A rotor's angle is read by a magnetic chip on the axis behind it. This part carries the magnet and also drives a second, geared magnet. Measure rearwards in mm from the shoulder on the rotor shaft.

The shaft's tail is 3.015 across and 4.3 long. The chip's face is at 7.2, and the magnet, 4 across and 1.5 thick, should stand 0.9 from it.

The driven wheel has 20 teeth of module 0.4, 20°, on an axis 7.6 away. Its teeth lie from 4.6 to 6.7. It also has a flange, 9 across, from 3.9 to 4.6, which must be caught from behind so that the wheel stays on its axle. The wheel is in place before this part goes on.

This part sits in an 11 mm bore, into which the wheel's own 10 mm pocket opens, and turns at up to about 2,100 rpm on 24 V. The load is only friction. One goes in each of 10,000 motors a year.

A 7.6 mm centre distance at module 0.4 means 38 teeth in all, so this gear has 18. Brass C360 does not disturb the magnet's field and cuts cleanly; it is turned, reamed and hobbed.

The part is 6.3 mm long, which brings the magnet's face to 0.9 mm from the chip. The magnet is glued into a seat 4.05 mm across and 1.5 mm deep. The 3 mm bore grips the tail by a light press over 3.7 mm, between the lead-ins.

The teeth are 1.6 mm wide, from 4.7 to 6.3 mm. They start 0.1 mm behind the wheel's flange and overlap it by 0.9 mm, so they keep the wheel on its axle without a clip. Ahead of them the hub narrows to 5.6 mm, which clears the flange by 0.3 mm.

The front ends of the teeth are chamfered, because they slide into the waiting wheel.

The part in build123d (millimetres):

```python
"""Encoder pinion. z = 0 is its rear face, with the magnet's seat; z rises forwards to the shaft's shoulder at 6.3."""

from math import acos, cos, degrees, dist, pi, radians, sin, tan
from build123d import *

EDGE = 0.3  # outer edges and lead-ins
GLUE_GAP = 0.05
MODULE = 0.4
PRESSURE_ANGLE = 20
BACKLASH = 0.015
TAIL_D = 3
PINION_TEETH = 18
PINION_BACKLASH = 0.03
PINION_OD = MODULE * (PINION_TEETH + 2)
PINION_H, PINION_W, PINION_HUB_D = 6.3, 1.6, 5.6
TARGET_D = 4
TARGET_H = 1.5
UP = (Align.CENTER, Align.CENTER, Align.MIN)


def polar(radius, angle):
    return radius * cos(radians(angle)), radius * sin(radians(angle))


def spaced(count, first=0):
    return [first + k * 360 / count for k in range(count)]


def profile(base, *corners):
    """Points (radius, height above base) of a turned section, from corners (diameter, level, chamfer)."""
    plain = [(corner[0] / 2, corner[1] - base) for corner in corners]
    points = []
    for k, (here, corner) in enumerate(zip(plain, corners)):
        if len(corner) == 2:
            points.append(here)
            continue
        for there in (plain[k - 1], plain[(k + 1) % len(plain)]):
            points.append(tuple(a + (b - a) * corner[2] / dist(here, there) for a, b in zip(here, there)))
    return [(round(r, 4), round(z, 4)) for r, z in points]


def section(points):
    with BuildSketch(Plane.XZ) as sketch:
        with BuildLine():
            Polyline(points, close=True)
        make_face()
    return sketch.sketch


def gear_outline(teeth, shift=0, backlash=BACKLASH, addendum=1, dedendum=1.25):
    """Involute teeth, the first along +x."""
    alpha, pitch_r = radians(PRESSURE_ANGLE), MODULE * teeth / 2
    base_r, tip_r, root_r = pitch_r * cos(alpha), pitch_r + MODULE * (addendum + shift), pitch_r - MODULE * (dedendum - shift)
    thickness = MODULE * (pi / 2 + 2 * shift * tan(alpha)) - backlash

    def half(radius):
        roll = acos(min(base_r / radius, 1))
        return degrees(thickness / 2 / pitch_r + tan(alpha) - alpha - tan(roll) + roll)

    foot_r, step = max(base_r, root_r), 360 / teeth
    radii = [foot_r + (tip_r - foot_r) * (k / 4) ** 1.5 for k in range(5)]
    edges = []
    for at in spaced(teeth):
        for side in (-1, 1):
            edges.append(Edge.make_spline([Vector(polar(r, at + side * half(r))) for r in radii]))
            if foot_r > root_r:
                edges.append(Edge.make_line(*(polar(r, at + side * half(foot_r)) for r in (root_r, foot_r))))
        edges.append(Edge.make_three_point_arc(*(polar(tip_r, at + side * half(tip_r)) for side in (-1, 0, 1))))
        edges.append(Edge.make_three_point_arc(*(polar(root_r, at + a) for a in (half(foot_r), step / 2, step - half(foot_r)))))
    face = Face(Wire.combine(edges)[0])
    return face if face.normal_at().Z > 0 else -face


def chamfer_teeth(diameter, level, way):
    """Breaks the end of the teeth that slides into mesh; way is the side that it faces."""
    corners = (diameter - 2 * EDGE, level), (diameter + 2 * EDGE, level), (diameter + 2 * EDGE, level - way * 2 * EDGE)
    revolve(section(profile(0, *corners)), Axis.Z, mode=Mode.SUBTRACT)


with BuildPart() as part:
    extrude(gear_outline(PINION_TEETH, backlash=PINION_BACKLASH), PINION_W)
    chamfer_teeth(PINION_OD, PINION_W, 1)
    Cylinder(PINION_HUB_D / 2, PINION_H, align=UP)
    Hole((TARGET_D + GLUE_GAP) / 2, TARGET_H)
    with Locations((0, 0, PINION_H)):
        CounterSinkHole(TAIL_D / 2, TAIL_D / 2 + EDGE, counter_sink_angle=90)

result = part.part
```
